A drone's cargo box hangs from two of these and slides off lengthwise. Datum: the aircraft's centre plane, the belly's underside and the middle of the aircraft's length.

- The belly is 1 mm sheet. Beams above it have M3 nuts 175 mm from the centre plane, 330 mm fore and aft of the middle.
- The box's top flange reaches in to 186 mm from the centre plane. Its lower face must ride 12 mm below the belly.
- The box's side wall begins at 199 mm, and a strap across the box passes 16 mm below the belly.
- Two M3 screws, 191 mm from the centre plane at +262 and -210 mm, must stay reachable from below with a key.
- Two more, 165 mm from the centre plane at +210 and -262 mm, have 5.7 mm heads under the belly, which the rail must clear.
- Length available: 336 mm each way. There the header over the box's mouth crosses the rails' line, up to 8 mm below the belly.
- In a hard landing the box and parcel put about 1 kN on each rail.
- The box is changed daily, outdoors. 400 a year.

The same section is needed over the whole length, with a sliding face, so an extruded 6063 profile fits. It is sawn to 670 mm and drilled. Hard anodising would help it resist the daily sliding.

The section is a Z, 2 mm thick and 14 mm high. Its top flange lies against the belly. Its foot reaches 197 mm from the centre plane, which gives the box's flange 11 mm to ride on and clears the side wall by 2 mm. It also stays 2 mm above the strap.

With 1 kN spread along the foot's outer edge, bending in the foot is 1,000 × 12 / 447 = 27 MPa. The top flange bends more, as its screws and rivets stand 22 mm in from that edge: 1,000 × 22 / 447 = 49 MPa, against a yield of about 170 MPa for 6063-T6. In practice the load gathers near the ends, so a screw at ±330 mm ties each end to a beam. Six rivets hold the rest to the belly. With 500 N at each end, the top flange yields if less than 500 × 22 × 6 / (2² × 170) = 97 mm of its length shares the load there. Whether enough of it does is still open: before the die is cut, a box on a mounted pair of milled rails must be loaded to 2 kN. If a top flange stays bent, it must be 3 mm thick, with longer screws and rivets.

Two 6 mm holes in the foot let a key reach the screws above.

CAD program (CadQuery, mm):

```python
"""Cargo rail."""

import cadquery as cq

ROW = 330
CLEAR = {3: 3.4, 4: 4.5, 5: 5.5}
RIVET_HOLE = 3.3
LEAD_AT = 178
EDGE_PITCH = 70
ESC_AT = 236
ESC_HOLES = [(26, 13), (-26, -13)]
BOX_Y = 200
BOX_FLANGE = 14
RAIL_L, RAIL_H, RAIL_T, RAIL_TOP, RAIL_FOOT, RAIL_RIVETS = 670, 14, 2, 16.5, 14, (50, 150, 295)
RAIL_WEB, RAIL_LINE, KEY_HOLE = BOX_Y - BOX_FLANGE - 1, 2.5 * EDGE_PITCH, 6


def both(values):
    return [s * v for v in values for s in (-1, 1)]


def turn(angle):
    return cq.Location((0, 0, 0), (0, 0, 1), angle)


def point(place, x=0, y=0, z=0):
    return (place * cq.Location((x, y, z))).toTuple()[0]


QUARTERS = (0, 90, 180, 270)
ESC_PLACES = [turn(a) * p for a in QUARTERS for p in (cq.Location((ESC_AT, LEAD_AT, 0)), cq.Location((LEAD_AT, ESC_AT, 0)) * turn(90))]
ESC_SCREW_HOLES = [point(p, x, y)[:2] for p in ESC_PLACES for x, y in ESC_HOLES]


def rail_section():
    """y from the web's outer face, z from the belly."""
    return [(0, 0), (-RAIL_TOP, 0), (-RAIL_TOP, -RAIL_T), (-RAIL_T, -RAIL_T), (-RAIL_T, -RAIL_H), (RAIL_FOOT - RAIL_T, -RAIL_H), (RAIL_FOOT - RAIL_T, RAIL_T - RAIL_H), (0, RAIL_T - RAIL_H)]


def rail_holes():
    keys = [(x, y - RAIL_WEB) for x, y in ESC_SCREW_HOLES if 0 < y - RAIL_WEB < RAIL_FOOT]  # under the controllers' screws
    holes = cq.Workplane("XY", origin=(0, 0, -RAIL_H)).pushPoints(keys).circle(KEY_HOLE / 2).extrude(RAIL_T)
    for xs, d in ((RAIL_RIVETS, RIVET_HOLE), ([ROW], CLEAR[3])):
        line = [(x, RAIL_LINE - RAIL_WEB) for x in both(xs)]
        holes = holes.union(cq.Workplane("XY").pushPoints(line).circle(d / 2).extrude(-RAIL_T))
    return holes


rail = (
    cq.Workplane("YZ")
    .polyline(rail_section())
    .close()
    .extrude(RAIL_L / 2, both=True)
    .cut(rail_holes())
)

result = rail
```
